Each sprung wheel arm of a small indoor robot pushes up against this part through a coil spring, and at the end of its travel through a rubber buffer. The datum corner is where a frame web's outer face meets a cross gusset's face. A lug stands parallel to the web, 48 mm out, and runs 26.5 mm along from the gusset. A 3 mm shelf lies directly above. The spring's M10 adjusting screw comes down through the shelf 33 mm out and 63.5 mm along; it bears 600 N as set and 755 N at full travel. The buffer, 20 mm across with an M6 stud, sits 30 mm out and 101.5 mm along. The 4 mm web has a locating slot 14.2 mm wide, centred 81.5 mm along and open upward to the shelf over 8 mm. The robot has one on each hand, 400 a year in all.

An M10 screw that is turned under load needs thread, and a 3 mm shelf has only two turns. An 8 mm plate gives five, so the thread is tapped straight into it.

The same thickness settles the bending. 755 N at 33 mm from the web makes 25 N m; if only a 60 mm strip carries it, the modulus is 640 mm³ and the stress 39 MPa. S235 is ample and welds to web, gusset and lug.

The plate fills the 48 mm between web and lug and runs 114.5 mm from the gusset, 3 mm past the buffer's edge, so the rubber is backed all over. The buffer's stud has its own M6 thread.

One 14 mm tab in the web's slot locates it. The tab has the full thickness and both threads go right through, so the plate can be turned over and one laser-cut piece serves both hands.

CAD program (build123d, mm):

```python
"""Spring plate. Lies under the shelf, between web, gusset and lug; it takes the spring's setting screw and the buffer. Turned over, it fits the other side.

The datum corner lies at x = 140, y = -158.5: x runs out from the web, y along from the gusset, and z = 0 is the middle of the thickness.
"""

from build123d import *

FRAME_T = 3
WEB_X = 136
WEB_T = 4
LUG_X = 188
WEB_OUT = WEB_X + WEB_T
TAB_W = 14
ROCKER_X = 168
ROCKER_T = 10
PIVOT_Y = -160
BUFFER_AT = (170, -57)
SPRING_AT = (ROCKER_X + ROCKER_T / 2, -95)
SPRING_PLATE_T = 8
SPRING_PLATE_END = -44
SPRING_PLATE_TAB = -77
CUT, ADD = Mode.SUBTRACT, Mode.ADD


def prism(points, z0, z1, plane=Plane.XY, r=0, mode=ADD):
    with BuildSketch(plane.offset(z0)) as outline:
        Polygon(*points, align=None)
        if r:
            fillet(outline.vertices(), r)
    extrude(outline.sketch, amount=z1 - z0, dir=plane.z_dir, mode=mode)


def block(x0, x1, y0, y1, z0, z1, plane=Plane.XY, r=0, mode=ADD):
    (x0, x1), (y0, y1) = sorted((x0, x1)), sorted((y0, y1))
    prism([(x0, y0), (x1, y0), (x1, y1), (x0, y1)], z0, z1, plane, r, mode)


def rounds(points, d, z0, z1, plane=Plane.XY, mode=ADD):
    with BuildSketch(plane.offset(z0)) as outline:
        with Locations(*points):
            Circle(d / 2)
    extrude(outline.sketch, amount=z1 - z0, dir=plane.z_dir, mode=mode)


def holes(points, d, z0, z1, plane=Plane.XY):
    rounds(points, d, z0, z1, plane, CUT)


def tabs(middles, v0, v1, z0, z1, plane):
    for u in middles:
        block(u - TAB_W / 2, u + TAB_W / 2, v0, v1, z0, z1, plane)


with BuildPart() as plate:
    block(WEB_OUT, LUG_X, PIVOT_Y + FRAME_T / 2, SPRING_PLATE_END, -SPRING_PLATE_T / 2, SPRING_PLATE_T / 2)
    tabs([SPRING_PLATE_TAB], -SPRING_PLATE_T / 2, SPRING_PLATE_T / 2, WEB_X, WEB_OUT, Plane.YZ)
    holes([SPRING_AT], 10, -SPRING_PLATE_T, SPRING_PLATE_T)
    holes([BUFFER_AT], 6, -SPRING_PLATE_T, SPRING_PLATE_T)

result = plate.part
```
